Cold water reaches a coffee machine's copper heater through a silicone elbow. This nipple joins the two. Distances run outwards from the heater tube's axis, along the nipple.

- Tube: outside 38.1, wall 2.75, radial hole 10.7 across; joined in the same furnace run as the rest of the heater
- Elbow: bore 10, its end drawn at 28; the bore may stretch by 1 to 15%
- A spring clip 7 wide sits with its middle 10 from the elbow's end and must not slip off
- The heating coil above reaches out to 27.2; the elbow should not lie under it
- Water up to boiling, about 3 kPa
- 3,000 a year

Copper suits the furnace run and expands with the tube, so I turn the nipple from copper bar in one piece.

Its pilot, 10.6 across and 3.5 long, fills the hole with 0.05 mm a side for the filler, and a 12.7 mm collar stops it against the tube. The collar is 8 long. That puts the elbow's end level with the coil's outside edge instead of beneath it.

The hose seat is 20 long and 10.6 across, which stretches the elbow by 6%. Near its tip a bead rises to 11.5, the full 15%. The clip ends about half a millimetre short of the bead's slope, so it can't work its way off. Beyond the bead the tip tapers to 10.2 to start the hose. An 8 mm bore leaves 1.3 mm of wall under the clip.

The part in CadQuery (millimetres):

```python
"""Heater inlet."""

import cadquery as cq

SPIGOT_L = 20
FEED_BEAD = 11.5
BEAD_L = 5
INLET_D = 10.6
INLET = dict(d=INLET_D, bore=8, bead=FEED_BEAD, collar_d=12.7, collar=8, pilot=3.5)


def turned(*points):
    return cq.Workplane("XZ").polyline(points).close().revolve(360, (0, 0, 0), (0, 1, 0))


def spigot(d, bead):
    """The outline of a hose's seat from its root at z = 0, with the bead and its lead-in."""
    crest = SPIGOT_L - BEAD_L + 1
    return [(d / 2, 0), (d / 2, crest - 1), (bead / 2, crest), (bead / 2, crest + 1), (d / 2 - 0.2, SPIGOT_L)]


def nipple(d, bore, bead, collar_d, collar, pilot):
    """Its pilot is brazed into a hole, up to the collar at z = 0."""
    seat = [(r, collar + z) for r, z in spigot(d, bead)]
    return turned((bore / 2, -pilot), (d / 2, -pilot), (d / 2, 0), (collar_d / 2, 0), (collar_d / 2, collar), *seat, (bore / 2, collar + SPIGOT_L))


result = nipple(**INLET)
```
